A solenoid valve of 0.4 kg sits in a horizontal 6.35 gas line that runs along a sheet-metal wall, its axis 10 from the wall. The thin line shouldn't carry the valve through truck bumps of 4 g. Give it a support.

Measure along the line from the valve's inlet end, and sideways from its axis. The coil stands away from the wall. Its yoke has a flat face at 28, looking back toward the inlet, with two M4 threads level with the axis, 24 and 42 out. The wall has two M4 threads 20 below the axis, at −1 and 15. Between them lie the line, its 14 mm nut up to 12, and the valve's neck, 11 across; behind 29 the body fills 11 each way, but only 9.5 toward the wall.

Dry indoor air, 400 a year.

Wall and yoke face are square to each other, so one bend joins them. The valve's neck is in the direct way, and the plate therefore passes below it: a strip 18 high that starts 11 under the axis. Beyond the neck, from 16 out, a tongue rises to the yoke's two screws.

The flange on the wall is 37 long and takes both wall screws. Holes are 4.5 at the yoke and 5 at the wall, which lets the bracket settle without pulling on the line.

A bump along the line bends the strip the thin way. With the tubes carrying nothing, 0.4 kg at 4 g is 16 N. Taken at the yoke's screws, beyond the valve's centre of mass, its lever to the flange is 42, where a wall hole leaves 13 of width: 672 N mm / 4.9 mm³ = 137 MPa in 1.5 mm sheet, to be proved by a bump test.

Galvanised sheet, laser-cut and bent, needs no coating afterwards.

The model, in build123d:

```python
"""Solenoid bracket. Drawn in the valve's frame: z runs along the line from the inlet end, x toward the wall, and y down. It reaches from the wall, under the line, to the coil's yoke."""

from math import radians, tan
from build123d import *

X, Y, Z = Vector(1, 0, 0), Vector(0, 1, 0), Vector(0, 0, 1)
CUT, UPWARD = Mode.SUBTRACT, (Align.CENTER, Align.CENTER, Align.MIN)
PARTITION_X = 89
YOKE_SCREWS = [(-42, 0), (-24, 0)]
YOKE_FACE = 28
YOKE_BRACKET_T = 1.5
BYPASS_X = 79
SOLENOID_Z = 285
SOLENOID_Y = (-135, -55)
YOKE_BRACKET_SCREWS = [(y, SOLENOID_Z - 20) for y in (-120, -136)]


def aim(at, along, across=None):
    """A place whose z lies along a direction."""
    return Plane(at, x_dir=across, z_dir=along).location


def rod(at, along, d, length, mode=Mode.ADD):
    with Locations(aim(at, along)):
        Cylinder(d / 2, length, align=UPWARD, mode=mode)


def drill(at, along, d, depth):
    rod(at, along, d, depth, CUT)


def block(xs, ys, zs, mode=Mode.ADD):
    with Locations((min(xs), min(ys), min(zs))):
        Box(abs(xs[1] - xs[0]), abs(ys[1] - ys[0]), abs(zs[1] - zs[0]), align=Align.MIN, mode=mode)


def rounded_path(corners, radius):
    """Straights and bends of one radius through corner points."""
    corners = [Vector(c) for c in corners]
    edges, last = [], corners[0]
    for before, corner, after in zip(corners, corners[1:], corners[2:]):
        come, go = (corner - before).normalized(), (after - corner).normalized()
        setback = radius * tan(radians(come.get_angle(go)) / 2)
        start, end = corner - come * setback, corner + go * setback
        if (start - last).length > 1e-4:
            edges.append(Edge.make_line(last, start))
        edges.append(Edge.make_tangent_arc(start, come, end))
        last = end
    return [*edges, Edge.make_line(last, corners[-1])]


def folded(plane, corners, t, r):
    """The section of a folded sheet, from the corners of its middle line."""
    with BuildSketch(plane) as section:
        trace(rounded_path(corners, r + t / 2), t)
    return section.sketch


t, wall = YOKE_BRACKET_T, PARTITION_X - BYPASS_X
with BuildPart() as p:
    extrude(folded(Plane.XZ.offset(-11), [(-50, YOKE_FACE - t / 2), (wall - t / 2, YOKE_FACE - t / 2), (wall - t / 2, -9)], t, t), 18, Y)
    block((-50, -16), (-10, 11), (YOKE_FACE - t, YOKE_FACE))
    for x, y in YOKE_SCREWS:
        drill((x, y, YOKE_FACE), -Z, 4.5, t)
    for y, z in YOKE_BRACKET_SCREWS:
        drill((wall, SOLENOID_Z - z, y - SOLENOID_Y[0]), -X, 5, t)

result = p.part
```
